A 17 mm pivot shaft runs through both side walls of a cast aluminium carrier. Its near end has a head; its far end needs something that clamps the walls, rollers and bushes on the shaft together once the shaft has been turned to the right angle.

Take the far wall's milled seat as datum. The seat is a recess 29 mm across and 2 mm deep round the 17 mm bore. The shaft ends 1 mm inside it and has an M8 thread in its end. Expect about 10 kN of clamping.

The part is in plain view beside the patient, gets wiped with disinfectant and must not catch sleeves. Volume is 200 a year.

A thick washer does this job. I make it 28 mm across, so it drops into the 29 mm recess with 0.5 mm to spare all round; the screw's cone centres it. With its 0.5 mm chamfer, it bears on a ring from 17 to 27 mm, or 346 mm². At 10 kN that is 29 MPa, which cast aluminium takes without sinking in.

Since the shaft stops 1 mm short, the cap meets the wall first, and the screw's pull goes into the clamped stack.

The screw is a countersunk M8, so no head stands out. Its cone is 4.6 mm deep, and a 6 mm cap leaves 1.4 mm of straight hole below it. The cap stands 4 mm proud, with its edge broken.

Disinfectant and bare metal in view speak for 304 stainless, which needs no coating that a screwdriver could scratch. It is turned from bar and countersunk.

The part in OpenSCAD (millimetres):

```openscad
// Pivot cap. z = 0 is the carrier's middle: the far wall's seat is at z = -58, and the cap's outer face at z = -64.

$fn = 96;

CARRIER_W = 120;

edge = 0.5;  // lead-in chamfer on every standing corner
over = 0.6;

PIVOT_HEAD = [28, 6];  // diameter, length
SPOT_FACE = 2;
SEAT_Z = CARRIER_W / 2 - SPOT_FACE;

PIVOT_SCREW = 8;
CLEARANCE = 9;
sink = 2.24 * PIVOT_SCREW + 0.2;  // countersink diameter

// A turned disc from z = 0 up, chamfered at both ends.
module cap(d, length) {
    r = d / 2;
    rotate_extrude()
        polygon([
            [0, 0],
            [r - edge, 0],
            [r, edge],
            [r, length - edge],
            [r - edge, length],
            [0, length]
        ]);
}

// A through hole from z = 0 up, with a 90 degree countersink at its mouth.
module bore(d, depth, sink) {
    r = d / 2;
    rotate_extrude()
        polygon([
            [0, -over],
            [sink / 2, -over],
            [sink / 2, 0],
            [r, sink / 2 - r],
            [r, depth + over],
            [0, depth + over]
        ]);
}

translate([0, 0, -SEAT_Z - PIVOT_HEAD[1]])
    difference() {
        cap(PIVOT_HEAD[0], PIVOT_HEAD[1]);
        bore(CLEARANCE, PIVOT_HEAD[1], sink);
    }
```
